This is the main panel of a survey drone's right wing. Its leading edge sweeps back 32°. Datum: where that edge meets the root face; heights are from the body's belly. All in mm.

- Tip fin: parallel to the root face, 486.5 outboard.
- Elevon: hinged 232 behind the leading edge, measured square to it.
- Main spar, 10 diameter: square to the root face, 220 aft, height 40, reaching 278 in.
- Spar filler, foam, 151 x 10.4 x 12.5, its top hollowed along its length to the main spar's round: glued in from below under the main spar's outer half, flush with the underside.
- Second spar, 10 diameter: along the whole leading edge, 16 behind it, height 39.
- Servo: 29 x 13, 20 deep below its ears, on a 50 x 32 frame on top; shaft 421 along the edge and 79 ahead of the hinge. Its lead runs to the root; the plug is 8 wide.
- Receiver 46 x 27 x 14: 38 outboard, 130 aft, reached from the root. Three lead sockets, 18 x 10.5 x 4, share its pocket.
- Root cover, 0.8 thick: glued on top, over that pocket.

A bonded film will cover the underside. It bears 60 N at worst, spread over the panel. Both spars must draw out by hand. Limit 180 g; 150 a year.

At 180 g a solid panel of our 150 kg/m³ foam is out of the question, so I rout it hollow from below and let the film close it. Routing needs no mould.

Seven flutes run along the span between 2.5 mm webs. Their 3 mm roofs follow the top and thicken into the webs through a 6 mm radius. Solid foam stays where loads enter: 18 mm across the main spar, a pad under the servo's frame, and 3 mm ribs at root and tip. I expect about 160 g, to be weighed.

The section is 34 mm deep. Its underside is flat from 29 to 125 mm behind the leading edge, and on that it lies while the top is cut. The panel overhangs the flat by 107 mm at the back, where the servo's pocket is cut too, and its underside rises 9 mm there. A bed cut to that rise must carry the back, or the cutter tips the panel.

The main spar's hole is drilled 138 mm deep and goes on as a 10.4 mm groove beyond the drill's reach. The filler must be glued into that groove before the film goes on: lift bears on the spar from below, and the film lies 10 mm under it and cannot hold it. The second spar's is drilled 100 mm from each end, with a groove between. Each spar is gripped at 9.9 mm over only 20 mm and slides freely elsewhere, in holes of 10.2 mm and the grooves. Notches 12 mm wide pass the servo's plug.

The part in CadQuery (millimetres):

```python
"""Right wing, drawn as the left one and mirrored at the end.

s runs outboard along the leading edge from the brief's datum, u aft and square to it; in the finished solid s is -x and u is y.
Values named X and Y are the aircraft's, from its middle and its nose; z is up from the belly.
"""

import math
import cadquery as cq

FIN_T = 1
CORNER = 6.5  # inside corners of routed pockets
SPAN = 1219
BODY_W = 244
SWEEP = 32
ROOT_X, ROOT_Y = BODY_W / 2, 26  # where the leading edge meets the body
TIP_X = SPAN / 2 - FIN_T
WING_Z = 25  # the flat of the underside
LIP_R, LIP_TURN = 45, 35  # under the nose
NOSE_R, NOSE_TURN = 6, 102
BROW_R, BROW_TURN = 36, 31
CROWN_R, CROWN_TURN = 300, 18
LINK = 1  # straight between two arcs of a section
FLAT_END, HEEL_R, HEEL_TURN = 125, 400, 6  # the underside rises to the trailing edge
TOP_SLOPE = LIP_TURN + NOSE_TURN + BROW_TURN + CROWN_TURN - 180
HINGE_U, HINGE_GAP = 232, 0.8
POCKET_X, POCKET_Y, POCKET_Z = 190, (110, 187), 28  # electronics pocket under each root cover, open toward the body
WEB_U, WEB_T = (23, 51, 79, 106, 134, 165, 196, 228), 2.5  # seven flutes run along the span between these webs
ROOF_T, VAULT_R = 3, 6  # their roofs follow the top and thicken into the webs
RIB_T, SPAR_WEB = 3, 18  # solid foam at root and tip, round the electronics pocket and round the centre spar
WAY_W, WAY_U, WAY_X, WAY_Z = 12, 124, 172, (40, 31, 37)  # the servo's plug passes along one flute and through three notches
SPAR_D = 10
SPAR_Y, SPAR_Z, SPAR_L = 246, 40, 800
EDGE_SPAR_U = 16
EDGE_SPAR_Z = 39
SPAR_SEAT, SPAR_SOCKET, GRIP_L = 9.9, 10.2, 20  # round holes that grip, and that slide; a wing grips each spar over a short length only, so that a hand can draw it
DRILLED, EDGE_DRILLED, GROOVE_W = 138, 100, 10.4  # beyond the drill's reach a hole goes on as a round-topped groove
MINI_LENGTH, MINI_AXIS = 29, 6.5
SERVO_S = 421
SERVO_AHEAD = 79
FRAME = (50, 32)
SERVO_POCKET, SERVO_FLOOR = (46, 18), 33  # in a solid pad as wide as the frame


def sin(degrees):
    return math.sin(math.radians(degrees))


def cos(degrees):
    return math.cos(math.radians(degrees))


def tan(degrees):
    return math.tan(math.radians(degrees))


class Profile:
    """Straights (a length) and clockwise arcs (radius, degrees), each tangent to the last. Places on it are distances from its start; "off" is outward."""

    def __init__(self, start, heading, steps):
        self.legs, self.marks = [], [0]
        for step in steps:
            radius, turn = step if isinstance(step, tuple) else (0, 0)
            self.legs.append((start, heading, radius))
            self.marks.append(self.marks[-1] + (math.radians(turn) * radius or step))
            start, heading = self.at(self.marks[-1]), heading - turn

    def leg(self, distance):
        k = max(sum(mark < distance for mark in self.marks[:-1]) - 1, 0)
        return *self.legs[k], distance - self.marks[k]

    def heading(self, distance):
        _, first, radius, run = self.leg(distance)
        return first - (math.degrees(run / radius) if radius else 0)

    def at(self, distance, off=0):
        (a, b), first, radius, run = self.leg(distance)
        now = self.heading(distance)
        da, db = (radius * (sin(first) - sin(now)), radius * (cos(now) - cos(first))) if radius else (run * cos(now), run * sin(now))
        return a + da - off * sin(now), b + db + off * cos(now)

    def find(self, a, upper=True, off=0):
        """The place on the upper or the lower side that lies so far behind the nose."""
        k = next(k for k in range(len(self.legs)) if self.heading(self.marks[k + 1]) < 90)
        near, far = self.marks[k] + math.radians(self.legs[k][1] - 90) * self.legs[k][2], self.marks[-1] if upper else 0
        for _ in range(50):
            middle = (near + far) / 2
            near, far = (middle, far) if self.at(middle, off)[0] < a else (near, middle)
        return near

    def inside(self, workplane, first, last):
        stops = [first, *(mark for mark in self.marks if first + 0.01 < mark < last - 0.01), last]
        section = workplane.moveTo(*self.at(first))
        for a, b in zip(stops, stops[1:]):
            middle = (a + b) / 2
            if self.leg(middle)[2]:
                section = section.threePointArc(self.at(middle), self.at(b))
            else:
                section = section.lineTo(*self.at(b))
        return section.close()


RUN_OUT = 100  # the section is drawn on past its trailing edge
LIP_U = NOSE_R + (LIP_R - NOSE_R) * sin(LIP_TURN) + LINK * cos(LIP_TURN)
AEROFOIL = Profile((FLAT_END + HEEL_R * sin(HEEL_TURN) + RUN_OUT * cos(HEEL_TURN), WING_Z + HEEL_R * (1 - cos(HEEL_TURN)) + RUN_OUT * sin(HEEL_TURN)), 180 + HEEL_TURN,
                   [RUN_OUT, (HEEL_R, HEEL_TURN), FLAT_END - LIP_U, (LIP_R, LIP_TURN), LINK, (NOSE_R, NOSE_TURN), LINK, (BROW_R, BROW_TURN), LINK, (CROWN_R, CROWN_TURN), 1.5 * RUN_OUT])
WING_END = HINGE_U - HINGE_GAP / 2
SERVO_U = HINGE_U - SERVO_AHEAD * cos(TOP_SLOPE) + MINI_LENGTH / 2 - MINI_AXIS - 1  # the middle of its pocket


def swept(x, y):
    """(s, u) of a place on the left wing."""
    return (x - ROOT_X) * cos(SWEEP) + (y - ROOT_Y) * sin(SWEEP), (y - ROOT_Y) * cos(SWEEP) - (x - ROOT_X) * sin(SWEEP)


def station(x, u):
    """(s, u) where the line at u crosses the plane at x."""
    return (x - ROOT_X) / cos(SWEEP) + u * tan(SWEEP), u


def bore(start, direction, diameter, depth):
    return cq.Workplane(obj=cq.Solid.makeCylinder(diameter / 2, depth, start, direction))


def wing_plan(front, back):
    return cq.Workplane("XY").polyline([station(ROOT_X, front), station(TIP_X, front), station(TIP_X, back), station(ROOT_X, back)]).close()


def root_pocket():
    x0, x1 = ROOT_X - 3 * CORNER, POCKET_X
    y0, y1 = POCKET_Y
    return (
        cq.Workplane("XY", origin=((x0 + x1) / 2, (y0 + y1) / 2, POCKET_Z))
        .rect(x1 - x0, y1 - y0)
        .extrude(50)
        .edges("|Z")
        .fillet(CORNER)
        .translate((-ROOT_X, -ROOT_Y, 0))
        .rotate((0, 0, 0), (0, 0, 1), -SWEEP)
    )


def clipped(corners, a, b, c):
    """What lies of a convex polygon where a x + b y <= c."""
    kept = []
    for p, q in zip(corners, corners[1:] + corners[:1]):
        over_p, over_q = a * p[0] + b * p[1] - c, a * q[0] + b * q[1] - c
        kept += [p] * (over_p <= 0)
        if over_p * over_q < 0:
            kept.append(tuple(v + (w - v) * over_p / (over_p - over_q) for v, w in zip(p, q)))
    return kept


def flutes():
    """The path of the cutter's centre round each cell: the corners of its roof, less the vault's radius."""
    def inner(a, b, c):
        return a, b, c - VAULT_R

    def x_side(sign, x):
        return inner(sign * cos(SWEEP), -sign * sin(SWEEP), sign * (x - ROOT_X))

    def y_side(sign, y):
        return inner(sign * sin(SWEEP), sign * cos(SWEEP), sign * (y - ROOT_Y))

    ends = [x_side(-1, ROOT_X + RIB_T), x_side(1, TIP_X - RIB_T)]
    ahead, behind = y_side(1, SPAR_Y - SPAR_WEB / 2), y_side(-1, SPAR_Y + SPAR_WEB / 2)
    for front, back in zip(WEB_U, WEB_U[1:]):
        rib = FRAME[1] if abs((front + back) / 2 - SERVO_U) < FRAME[0] / 2 else WEB_T
        beside = [[y_side(1, POCKET_Y[0] - RIB_T), x_side(1, POCKET_X)], [x_side(-1, POCKET_X + RIB_T), ahead]]
        bays = beside if front < swept(POCKET_X + RIB_T, POCKET_Y[1] + RIB_T)[1] else [[y_side(-1, POCKET_Y[1] + RIB_T), ahead]]
        bays += [[behind, inner(1, 0, SERVO_S - rib / 2)], [behind, inner(-1, 0, -SERVO_S - rib / 2)]]
        (u0, z0), (u1, z1) = (AEROFOIL.at(AEROFOIL.find(u, off=-ROOF_T - VAULT_R), -ROOF_T - VAULT_R) for u in (front + WEB_T / 2 + VAULT_R, back - WEB_T / 2 - VAULT_R))
        for bay in bays:
            corners = [(0, u0), (SPAN, u0), (SPAN, u1), (0, u1)]
            for side in ends + bay:
                corners = clipped(corners, *side)
            if corners and max(u for _, u in corners) - min(u for _, u in corners) > VAULT_R / 2:
                yield [(s, u, z0 + (z1 - z0) * (u - u0) / (u1 - u0)) for s, u in corners]


def flute(corners):
    roof = cq.Wire.makePolygon([cq.Vector(*corner) for corner in corners], close=True)
    core = cq.Workplane(obj=cq.Solid.extrudeLinear(roof, [], cq.Vector(0, 0, -WING_Z - VAULT_R)))
    return core.shell(VAULT_R).union(core)


def servo_pocket():
    return (
        cq.Workplane("XY", origin=(SERVO_S, SERVO_U, SERVO_FLOOR))
        .rect(SERVO_POCKET[1], SERVO_POCKET[0])
        .extrude(50)
        .edges("|Z")
        .fillet(CORNER)
    )


WAY_CROSSING = (SPAR_Y - ROOT_Y - WAY_U * cos(SWEEP)) / sin(SWEEP)
LEAD_NOTCHES = [((SERVO_S, SERVO_U - SERVO_POCKET[0] / 2 + CORNER), (SERVO_S - 2 * WAY_W, WAY_U - 4)),  # out of the servo's pocket, under the centre spar, into the pocket at the root
                ((WAY_CROSSING + 3 * WAY_W, WAY_U), (WAY_CROSSING - 3 * WAY_W, WAY_U)),
                (swept(WAY_X, POCKET_Y[1] + WAY_W), swept(WAY_X, POCKET_Y[1] - 4))]
EDGE_MOUTHS = station(ROOT_X, EDGE_SPAR_U)[0], station(TIP_X, EDGE_SPAR_U)[0]
SPAR_GROOVES = [(swept(ROOT_X + DRILLED - 1, SPAR_Y), swept(SPAR_L / 2, SPAR_Y), SPAR_Z),  # from, to, height of the spar's axis
                ((EDGE_MOUTHS[0] + EDGE_DRILLED - 1, EDGE_SPAR_U), (EDGE_MOUTHS[1] - EDGE_DRILLED + 1, EDGE_SPAR_U), EDGE_SPAR_Z)]


def wing_bores():
    """Mouth, way, diameter and depth of each drilled hole of a wing."""
    root, tip = ((s, EDGE_SPAR_U, EDGE_SPAR_Z) for s in EDGE_MOUTHS)
    gripping = [((*swept(ROOT_X, SPAR_Y), SPAR_Z), (cos(SWEEP), -sin(SWEEP), 0), DRILLED), (root, (1, 0, 0), EDGE_DRILLED)]
    return [*[(mouth, way, diameter, depth - short) for mouth, way, depth in gripping for diameter, short in ((SPAR_SOCKET, GRIP_L), (SPAR_SEAT, 0))],
            (tip, (-1, 0, 0), SPAR_SOCKET, EDGE_DRILLED)]


def groove(start, end, width, roof, radius, depth):
    """Cut from below: with a ball mill where a radius is given, else with a flat one."""
    angle = math.degrees(math.atan2(end[1] - start[1], end[0] - start[0]))
    cut = (
        cq.Workplane("XY", origin=((start[0] + end[0]) / 2, (start[1] + end[1]) / 2, roof))
        .slot2D(math.dist(start, end) + width, width, angle)
        .extrude(-depth)
    )
    return cut.faces(">Z").edges().fillet(radius) if radius else cut


def make_left_wing():
    wing = AEROFOIL.inside(cq.Workplane("YZ", origin=(-SPAR_D, 0, 0)), AEROFOIL.find(WING_END, upper=False), AEROFOIL.find(WING_END)).extrude(SPAN)
    wing = wing.intersect(wing_plan(-SPAR_D, HINGE_U + SPAR_D).extrude(100))
    wing = wing.cut(root_pocket()).cut(servo_pocket())
    for start, end, z in SPAR_GROOVES:
        wing = wing.cut(groove(start, end, GROOVE_W, z + GROOVE_W / 2, SPAR_D / 2, z))
    for mouth, way, diameter, depth in wing_bores():
        wing = wing.cut(bore(cq.Vector(*mouth) - cq.Vector(*way) * SPAR_D, cq.Vector(*way), diameter, depth + SPAR_D))
    for corners in flutes():
        wing = wing.cut(flute(corners))
    for (start, end), roof in zip(LEAD_NOTCHES, WAY_Z):
        wing = wing.cut(groove(start, end, WAY_W, roof, 0, roof))
    return wing


part = make_left_wing()

result = part.mirror("YZ")
```
